Plastic covers close both sides of a cleanroom robot's wrist casting, and each needs a seal that can be renewed whenever the cover comes off.

Positions are from the wrist's pivot axis, with x forward. The flat metal seat runs back to x = −215 and is 52 mm high each way as far as x = −112. It narrows to 48 mm by x = −100 and ends in a 48 mm radius about the pivot. Its rim is 4.5 mm wide above and below the window, and just under 4 mm at its narrowest, at the rear beside a motor plate's seat. Round the two rear screws the metal ends 5.5 mm from the screw's middle. The cover's edge lies 0.5 mm inside this outline. Its wall is 2 mm thick, and the boss round each screw is 11.5 mm wide.

Seven M3 screws hold the cover, at (−203, ±45), (−83, ±42), (0, ±42) and (42, 0). Round each screw a foot 5.5 mm across stands on the metal and fixes the gap at 0.8 mm. A screw may press with 200 N at most. No air may leak past the screw holes. Two covers an arm make 600 seals a year.

Seven screws at 200 N give 1.4 kN. The seal line is about 770 mm long with its turns round the feet, and the cover's wall and bosses press on some 1,700 mm² of it. Solid rubber at around 1 MPa would need 1.7 kN and bow the cover, so I use closed-cell foam.

It is 1.2 mm thick and the feet stop it at 0.8 mm, a squeeze of one third. The band runs from 0.5 to 4 mm inside the casting's edge. The cover's wall squeezes the outer 2 mm of it, which lie on the rim all round; the inner 1.5 mm lies free.

At each screw the band turns inward round the foot. A notch 6 mm wide, open to the outside, clears the 5.5 mm foot, and 3.25 mm of foam goes round it. Of that the boss squeezes 2.75 mm, or 2.5 mm at the two rear screws, where the metal ends, and only 1.9 mm at the point where the window's edge meets that round of metal. The screw holes are therefore outside the seal.

A steel-rule die cuts it from sheet in one stroke. The shape is the same above and below the middle line, so one die serves both sides of the wrist.

The model, in CadQuery:

```python
"""Wrist side gasket."""

from math import atan2, cos, degrees, radians, sin
import cadquery as cq

COVER_EDGE = 4.5
FOAM = 1.2
HEAD = {3: 5.5, 4: 7, 5: 8.5, 6: 10, 8: 13, 10: 16}  # ISO 4762


def polar(r, angle):
    return r * cos(radians(angle)), r * sin(radians(angle))


FORK = dict(shoulder=-215, high=52, r=48, step=-112)
FORK_SCREWS = [(-203, 45), (-203, -45), (-83, 42), (-83, -42), (0, 42), (0, -42), (42, 0)]


def fork_outline(inset=0):
    """The wrist fork from the side, without its rear flange."""
    rear, high, r = FORK["shoulder"] + inset, FORK["high"] - inset, FORK["r"] - inset
    step = FORK["step"]
    return (
        cq.Workplane("XY")
        .polyline([(0, r), (step + 12, r), (step, high), (rear, high), (rear, -high), (step, -high), (step + 12, -r), (0, -r)])
        .threePointArc((r, 0), (0, r))
        .close()
    )


def notch(x, y, angle, width):
    dx, dy = polar(25 / 2, angle)
    return cq.Workplane("XY").center(x + dx, y + dy).slot2D(25 + width, width, angle).extrude(FOAM)


def wrist_cover(inset=0):
    return (
        fork_outline(inset + 0.5)
        .extrude(FOAM)
        .edges("|Z")
        .filter(lambda e: FORK["step"] - 1 < e.Center().x < -1)
        .fillet(10)
        .edges("|Z and <X")
        .fillet(COVER_EDGE - inset)
    )


def wrist_notches():
    return [(x, y, degrees(atan2(y, 0 if y else x))) for x, y in FORK_SCREWS]


notches = wrist_notches()
screw = 3

width = HEAD[screw] + 0.5
opening = fork_outline(4).extrude(FOAM)
for spot in notches:
    opening = opening.cut(notch(*spot, width + 6.5))

result = wrist_cover().cut(opening)
for spot in notches:
    result = result.cut(notch(*spot, width))
```
